- Drives a manipulator's boom through a rack.
- Datum: the middle of a worm gearbox's hollow output, 18 mm bore and 78 mm long, with a keyway for a 6 x 6 mm key.
- Rack: module 2, 20 degree pressure angle, 20 mm wide, from 118 to 138 mm along the axis. The surface behind it lies at 138 mm. The gearbox can be shifted to set the mesh.
- On the way, from 79 to 99 mm, the shaft passes a plate with a 52 mm hole. Setting the mesh moves it up to 3 mm off the hole's middle.
- At 17.5 rpm the boom should run at about 2.2 m/min.
- Tooth force: 200 N in normal running, 1.5 kN rated, 2.3 kN if the boom jams.
- No bearing beyond the gearbox.
- Workshop dust, little grease. 40 a year.

2.2 m/min at 17.5 rpm asks for a pitch diameter of 40 mm: 20 teeth of module 2. The 44 mm tip circle passes the 52 mm hole with 4 mm all round, more than the 3 mm of adjustment.

The teeth overhang the gearbox by about 88 mm. If the boom jams, 2.3 kN with its radial part is 2.45 kN, or 217 N m at the hub's mouth. On the 18 mm shaft that is about 380 MPa. Mild steel would yield, so I use quenched and tempered 42CrMo4. Outside the hub the shaft steps up to 25 mm, which cuts the stress there to about 140 MPa and still lets the hob run out.

The teeth are 22 mm wide, end 1 mm short of the surface behind the rack, and are induction hardened against dust.

The shaft is turned from both ends, keywayed and hobbed in one piece. Its shoulder seats on the hub. The other end stops 1 mm inside, so that a washer and an M6 screw pull it tight.

The model, in build123d:

```python
"""Pinion shaft."""

import math
from functools import cache
from build123d import *

CUT = Mode.SUBTRACT


def row(first, pitch, count):
    return [first + pitch * k for k in range(count)]


def polar(radius, angle):
    return (radius * math.cos(math.radians(angle)), radius * math.sin(math.radians(angle)))


PITCH = {3: 0.5, 4: 0.7, 5: 0.8, 6: 1, 8: 1.25, 10: 1.5, 12: 1.75, 16: 2, 20: 2.5}
TAP_DRILL = {3: 2.5, 4: 3.3, 5: 4.2, 6: 5, 8: 6.8, 10: 8.5, 12: 10.2, 16: 14, 20: 17.5}
LEAD_IN = 0.5
BLOCK_H = 42
COLUMN_W = 200
COLUMN_HALF = COLUMN_W / 2
LIFT_SEAT_H = 30
LIFT_RAIL_Y = -COLUMN_HALF - LIFT_SEAT_H
BOX_40 = dict(centres=40, half=50, side=35, base=50, height=121, hub=30, bore=18, flange=87, wheel=58, worm=21.5, wall=6)
SHAFT_FIT = 0.02
HUB_HALF_40 = BOX_40["side"] + 4
KEY_18 = (6, 6, 3.5)
KEY_TIGHT = 0.03
SADDLE_T = 20
BLOCK_SEAT_DEPTH = 3
SADDLE_BACK = LIFT_RAIL_Y - BLOCK_H + BLOCK_SEAT_DEPTH
SADDLE_FACE = SADDLE_BACK - SADDLE_T
BOOM_RAIL_Y = SADDLE_FACE - BLOCK_H + BLOCK_SEAT_DEPTH
MODULE, PINION_TEETH, BACKLASH, PRESSURE = 2, 20, 0.1, 20
PINION_R = MODULE * PINION_TEETH / 2
PINION_W = 22
PINION_NECK = 25
PINION_THREAD = 14
ADJUSTER = (100, 204, 12)
BOOM_BOX_OUT = 67
BOOM_BOX_Y = SADDLE_BACK + ADJUSTER[2] + BOOM_BOX_OUT
BOOM_KEY_L = 50
PINION_Z = (1 - HUB_HALF_40, HUB_HALF_40, BOOM_BOX_Y - BOOM_RAIL_Y - 1 - PINION_W, BOOM_BOX_Y - BOOM_RAIL_Y - 1)  # end, neck, teeth, end


def turned(outline):
    """A body of revolution about Z from (radius, z) corners."""
    with BuildPart() as body:
        with BuildSketch(Plane.XZ):
            Polygon(*outline, align=None)
        revolve(axis=Axis.Z)
    return body.part


def sink(outline, points, plane):
    with Locations(*[plane.location * Pos(u, v) for u, v in points]):
        add(turned(outline), mode=CUT)


def blind_threads(m, depth, points=((0, 0),), plane=Plane.XY):
    """Tapped holes that are drilled three pitches deeper, and end in the drill's point."""
    core, drilled = TAP_DRILL[m] / 2, depth + 3 * PITCH[m]
    sink([(0, 0), (m / 2, 0), (m / 2, -depth), (core, -depth), (core, -drilled), (0, -drilled - core * math.tan(math.radians(31)))], points, plane)


def top(z):
    return Plane.XY.offset(z)


def underside(z=0):
    """Looks down, with x as it is and y reversed."""
    return Plane((0, 0, z), x_dir=(1, 0, 0), z_dir=(0, 0, -1))


def prism(sketch, plane, span, mode=Mode.ADD):
    extrude(plane.offset(min(span)) * sketch, abs(span[1] - span[0]), dir=plane.z_dir, mode=mode)


def slots(length, width, points, turn=0):
    with BuildSketch() as pattern:
        with Locations(*points):
            SlotOverall(length, width, rotation=turn)
    return pattern.sketch


def stepped(steps, z0, z1, chamfer=LEAD_IN):
    """A shaft's outline from (diameter, where that step ends), with a lead-in at both ends and on each shoulder."""
    corners, z = [(0, z0)], z0
    for k, (d, end) in enumerate(steps):
        end = z1 if end is None else end
        before, after = steps[k - 1][0] if k else 0, steps[k + 1][0] if k + 1 < len(steps) else 0
        corners += [(d / 2 - chamfer, z), (d / 2, z + chamfer)] if before < d - 2.5 * chamfer else [(d / 2, z)]
        corners += [(d / 2, end - chamfer), (d / 2 - chamfer, end)] if after < d - 2.5 * chamfer else [(d / 2, end)]
        z = end
    return corners + [(0, z1)]


def keyway(key, shaft_d, middle, length):
    """A closed keyway on the +y side of a shaft along Z."""
    prism(slots(length, key[0] - KEY_TIGHT, [(0, middle)], 90), Plane.XZ, (-shaft_d / 2 + key[2], -shaft_d), CUT)


def pinion_section():
    """Involute teeth, one of them pointing along +y."""
    base, tip, root = PINION_R * math.cos(math.radians(PRESSURE)), PINION_R + MODULE, PINION_R - 1.25 * MODULE
    involute = lambda r: math.degrees(math.sqrt(max(r * r / base / base - 1, 0)) - math.acos(min(base / r, 1)))
    half = lambda r: 90 / PINION_TEETH - math.degrees(BACKLASH / 2 / PINION_R) + involute(PINION_R) - involute(r)
    flank = [(r, half(r)) for r in (base, (base + PINION_R) / 2, PINION_R, PINION_R + MODULE / 2, tip)]
    step, foot = 360 / PINION_TEETH, half(base)
    with BuildSketch() as section:
        with BuildLine():
            for middle in row(90, step, PINION_TEETH):
                Spline(*[polar(r, middle - a) for r, a in flank])
                Line(polar(tip, middle - half(tip)), polar(tip, middle + half(tip)))
                Spline(*[polar(r, middle + a) for r, a in flank])
                ThreePointArc(polar(base, middle + foot), polar(root, middle + step / 2), polar(base, middle + step - foot))
        make_face()
    return section.sketch


PINION_OUTLINE = stepped([(BOX_40["bore"] - SHAFT_FIT, PINION_Z[1]), (PINION_NECK, PINION_Z[2]), (2 * PINION_R + 2 * MODULE, None)], PINION_Z[0], PINION_Z[3])


@cache
def make_pinion_shaft():
    """From quenched and tempered bar: the pinion stands far out of the gearbox."""
    with BuildPart() as shaft:
        add(turned(PINION_OUTLINE))
        with BuildSketch(top(PINION_Z[2])):
            Circle(PINION_R + 2 * MODULE)
            add(pinion_section(), mode=CUT)
        extrude(amount=PINION_W, mode=CUT)
        blind_threads(6, PINION_THREAD, plane=underside(PINION_Z[0]))
        keyway(KEY_18, BOX_40["bore"], 0, BOOM_KEY_L)
    return shaft.part


result = make_pinion_shaft()
```
